Our fume cabinet is stacked from three steel modules, and both joints between them must hold 10 kPa of suction. Design the seal; one shape has to serve both joints, which makes 1,200 a year.

Positions are from the joint's centre. The upper module's floor is flat, 391 mm deep and 356 mm wide. It stands on a flange that gives it a border 22 mm wide. On the right this border is notched from 109.5 to 147.5 mm forward of centre, out to 171 mm from the centre line, because hose and cable fittings poke through the floor there. Leave the notch free.

Eight screws pass through the joint at 0 and ±184.5 mm lengthwise and 0 and ±167 mm across, with none in the centre. On each lies a steel ring, 13 mm outside and 1 mm thick. The rings carry the weight and keep the gap at 1 mm.

Since steel rings carry the modules, the seal has only to fill a 1 mm gap. Foam 1.5 mm thick does so with a third of its height squeezed, and the weight above can't flatten it further.

It is closed-cell EPDM, because air would pass through open cells. A steel-rule die cuts the whole frame in one piece; four strips would leave a butt joint at each corner for air to find.

Outside it measures 391 x 356 mm, like the floor. The band is 22 mm wide and follows the flange's notch, where 7 mm remain. Eight 13 mm holes fit the rings, so the tape also holds them in place while the next module is lowered. There, 4.5 mm of foam is left on either side. The window's corners have a 5 mm radius.

The tape is stuck to the flange before stacking, so it can't shift as the module comes down.

The model, in build123d:

```python
"""Joint tape."""

from build123d import *

WALL = 2  # shells and doors bear 10 kPa
WIDTH, DEPTH = 360, 395
REAR = -205
MID_X = REAR + DEPTH / 2
INNER_D = DEPTH - 2 * WALL
INNER_W = WIDTH - 2 * WALL
FLANGE_W = 22
TAPE_T = 1.5
JOINT_WASHER = 13
JOINT_SCREWS = [(MID_X + i * (INNER_D - FLANGE_W) / 2, j * (INNER_W - FLANGE_W) / 2) for i in (-1, 0, 1) for j in (-1, 0, 1) if i or j]
PASSAGE = (102, 140, 171)  # notch in the joint flanges: from x, to x, out to y


def shifted(points, by):
    return [(u + by[0], v + by[1]) for u, v in points]


def span(u0, u1, v0, v1, mode=Mode.ADD):
    """A rectangle in the open sketch, by its edges."""
    with Locations(((u0 + u1) / 2, (v0 + v1) / 2)):
        Rectangle(abs(u1 - u0), abs(v1 - v0), mode=mode)


def circles(points, d, mode=Mode.ADD):
    """A pattern of circles in the open sketch."""
    with Locations(*points):
        Circle(d / 2, mode=mode)


t = TAPE_T
hole = JOINT_WASHER
over = 0

with BuildSketch() as window:
    Rectangle(INNER_D - 2 * FLANGE_W, INNER_W - 2 * FLANGE_W)
    span(PASSAGE[0] - MID_X, PASSAGE[1] - MID_X, 0, PASSAGE[2])
    fillet(window.vertices(), 5)
with BuildPart() as piece:
    with BuildSketch():
        RectangleRounded(INNER_D + 2 * over, INNER_W + 2 * over, WALL + over)
        add(window.sketch, mode=Mode.SUBTRACT)
        circles(shifted(JOINT_SCREWS, (-MID_X, 0)), hole, Mode.SUBTRACT)
    extrude(amount=t)

result = piece.part
```
